Please design the equipment shelf for a medical cart's welded frame. Two per cart make 60 a year, both levels alike.

Datum: centre of the top face, X to the rear.
- Posts: four, 40 mm square tube with R6 corners, centred at (±125, ±182), run through and are welded.
- Units, on M4 screws at (±246.5, 0), (±91.5, 183), (56, 80), (224, 80), (−194, 90), (14, 90), (51, −95), (229, −95), (−104, −110), (24, −110), (−229, −35), (−151, −35). Heaviest load: 20 kg.
- Covers: inner faces at X ±277.5 and Y ±240, corners R135. M4 screws 20 mm below the top: rear Y ±60, ±94; front Y ±20; both sides X ±90; near side (−Y) also X 23.5 and 42.5, which hold the saline pole's bracket through the cover.
- Cables: a grommet for a 30 mm hole at (−168, −110); bundles up to 80 x 25 mm at (0, −12) and (0, 183).

Indoor use.

The shelf carries units, ties four posts together and gives the covers something to screw to. One sheet of S235 does all three: it is cut by laser, has four flanges bent down, and welds to the posts.

The sheet is 4 mm thick, so an M4 thread gets 5.7 turns without nuts. The flanges are 30 mm deep and stiffen the edges. They can only stand on straight edges. With the plate's corners at R123, the shorter sides have 210 mm of straight, so all four flanges are 206 mm wide.

The post holes are 41 mm square and spaced 0.8 mm wider than the posts. Their inner edges then lie 0.1 mm from the steel, and the posts are drawn against them for welding. Two 96 x 32 mm slots pass the cable bundles. Every unit's holes are in both shelves, so one laser program serves.

CAD program (CadQuery, mm):

```python
"""Shelf."""

import cadquery as cq

CART_X, CART_Y, DECK_LENGTH, DECK_WIDTH, DECK_CORNER = 168, 110, 545, 470, 130
HANGER_AT = 33
BRACKET_SCREWS = 19
SHELL_OUT = 5
POST = 40
POST_WALL = 3
POST_SPACING = (250, 364)
SHELF_THICK = 4
SHELF_FLANGE = 30
SHELF_TAB = 206
CABLE_HATCH = (0, -12)
HATCH_SIZE = (96, 32)
GROMMET_HOLE = 30
WELD_GAP = 1
UNITS = {  # size, place from the cart's middle, shelf
    "Arm controller": ((475, 268, 423), (0, 0), 0), "Isolation transformer": ((150, 150, 90), (140, 80), 1),
    "Industrial computer": ((190, 130, 80), (-90, 90), 1), "Implant motor unit": ((160, 120, 90), (140, -95), 1),
    "Network switch": ((110, 80, 30), (-40, -110), 1), "Force signal collector": ((60, 90, 40), (-190, -35), 1),
    "Backup supply": ((165, 84, 280), (0, 183), 0)}
HATCHES = [CABLE_HATCH, UNITS["Backup supply"][1]]
ARM_AT = (-CART_X, -CART_Y)


def ear_places(name):
    (length, _, _), at, _ = UNITS[name]
    return [(at[0] + side * (length / 2 + 9), at[1]) for side in (-1, 1)]


SHELL_SCREWS = {0: (-94, -60, 60, 94), 1: (-90, 90), 2: (-20, 20), 3: (-90, 90)}  # along each side
SHELL_SCREW_DROP = SHELF_FLANGE - 10
SCREW_HOLE = 4

t, out = SHELF_THICK, SHELL_OUT


def shelf_floor():
    grow = out - 3 * t
    floor = (
        cq.Workplane("XY")
        .rect(DECK_LENGTH + 2 * grow, DECK_WIDTH + 2 * grow)
        .extrude(-t)
        .edges("|Z")
        .fillet(DECK_CORNER + grow)
    )
    # the posts are drawn in against these holes' inner edges for welding
    post_holes = (
        cq.Workplane("XY")
        .rarray(*[apart + WELD_GAP - 0.2 for apart in POST_SPACING], 2, 2)
        .rect(POST + WELD_GAP, POST + WELD_GAP)
        .extrude(-t)
        .edges("|Z")
        .fillet(2 * POST_WALL)
    )
    grommet = cq.Workplane("XY").pushPoints([ARM_AT]).circle(GROMMET_HOLE / 2).extrude(-t)
    hatches = cq.Workplane("XY").pushPoints(HATCHES).slot2D(*HATCH_SIZE).extrude(-t)
    return floor.cut(post_holes).cut(grommet).cut(hatches)


def flange(side):
    """The bent flange on one side, with its screw holes."""
    row = list(SHELL_SCREWS[side])
    if side == 3:
        row += [HANGER_AT + k * BRACKET_SCREWS / 2 for k in (-1, 1)]
    screws = (
        cq.Workplane("YZ", origin=(out, 0, 0))
        .pushPoints([(along, -SHELL_SCREW_DROP) for along in row])
        .circle(SCREW_HOLE / 2)
        .extrude(-t)
    )
    return (
        cq.Workplane("XZ")
        .moveTo(out - 4 * t, 0)
        .lineTo(out - 2 * t, 0)
        .tangentArcPoint((out, -2 * t), relative=False)
        .lineTo(out, -SHELF_FLANGE)
        .lineTo(out - t, -SHELF_FLANGE)
        .lineTo(out - t, -2 * t)
        .tangentArcPoint((out - 2 * t, -t), relative=False)
        .lineTo(out - 4 * t, -t)
        .close()
        .extrude(SHELF_TAB / 2, both=True)
        .cut(screws)
        .translate(((DECK_WIDTH if side % 2 else DECK_LENGTH) / 2, 0, 0))
        .rotate((0, 0, 0), (0, 0, 1), 90 * side)
    )


part = shelf_floor()
for side in SHELL_SCREWS:  # rear, far, front, near
    part = part.union(flange(side))

ear_holes = (
    cq.Workplane("XY")
    .pushPoints([p for name in UNITS for p in ear_places(name)])
    .circle(SCREW_HOLE / 2)
    .extrude(-t)
)

result = part.cut(ear_holes)
```
